Each wheel of a rail cart runs between two bearing housings, and each housing needs a seat in the frame. Design the seat for the hand described here; 240 are needed a year. Origin: on the axle, in the plane of the housing's bolts. X points to the cart's end, Z up, and the wheel lies toward +Y.

- Housing: two feet at right angles, one above the axle and one on its -X side, each with an M20 bolt 111 from the axle (at X = 111 and at Z = -111).
- Milled pads, 160 long, lie between feet and seat. Their backs are 121 from the axle.
- Wheel face at Y = 46, turning.
- Girder web, 8 thick, centred at Y = 30, stands on the seat.
- End plate at X = 372, to be joined.
- Free room to Y = -66, where the coupling guard of a driven wheel ends, and down to Z = -145.
- Load: 21 kN upward from the bearing.

Two faces at right angles, both 121 mm from the axle, suggest one bent plate: S235, plasma cut and folded on a press brake. The bend leaves no weld in the corner. Its inner radius is 25 mm, about twice the thickness.

The web stands 30 mm beside the bolts, so the load bends the roof: 21,000 x 30 = 0.63 million N mm. Over the pad's 160 mm, a 12.7 mm plate sees 146 MPa before any gusset helps. A 9.5 mm plate would see 260 MPa and yield.

The plate is 100 mm wide, from Y = -60 to Y = 40. That leaves 6 mm to the wheel and a 6 mm ledge beside the web for its weld. The roof runs on to the end plate at X = 372, and the leg ends 135 mm below the axle. Both bolt holes are 22 mm.

The model, in OpenSCAD:

```openscad
// Right arch.

$fn = 96;
eps = 0.01;

HEAVY = 12.7;
LENGTH = 3600;
INSIDE = LENGTH / 2 - HEAVY;
TREAD_D = 370;  // 400 on the tread would not swing in the lathe
FLANGE_D = 410;
AXLE_X = 1415;
AXLE_Z = FLANGE_D / 2;
CLEAR_Z = (FLANGE_D - TREAD_D) / 2 + 50;
HOUSING_AT = 62;
HOUSING_W = 72;
FOOT_END = AXLE_Z - CLEAR_Z;
PAD_FACE = 103;
BOLT_AT = 111;
BOLT_HOLE = 22;
SEAT_AT = HOUSING_AT + HOUSING_W / 2;
PAD_T = 18;
ARCH_IN = 58;
ARCH_W = 100;
ARCH_R = 25;
ARCH_FACE = PAD_FACE + PAD_T;

// Points of the bend at radius r, from angle a to angle b.
function bend(r, a, b, n = $fn / 4) =
    let (c = ARCH_FACE - ARCH_R)
    [for (i = [0:n]) let (t = a + (b - a) * i / n) [-c + r * cos(t), c + r * sin(t)]];

module side() {
    back = ARCH_FACE + HEAVY;
    end = INSIDE - AXLE_X;
    polygon(concat(
        [[-back, -FOOT_END], [-ARCH_FACE, -FOOT_END]],
        bend(ARCH_R, 180, 90),
        [[end, ARCH_FACE], [end, back]],
        bend(ARCH_R + HEAVY, 90, 180)
    ));
}

module bolt_hole() {
    translate([0, 0, -eps])
        cylinder(d = BOLT_HOLE, h = HEAVY + 2 * eps);
}

// The bent plate that takes a corner housing; the origin lies on the axle, in the plane of the bolts.
module left_arch() {
    difference() {
        translate([0, ARCH_W - (SEAT_AT - ARCH_IN), 0])
            rotate([90, 0, 0])
                linear_extrude(height = ARCH_W)
                    side();
        translate([BOLT_AT, 0, ARCH_FACE])
            bolt_hole();
        translate([-ARCH_FACE, 0, -BOLT_AT])
            rotate([0, -90, 0])
                bolt_hole();
    }
}

mirror([0, 1, 0])
    left_arch();
```
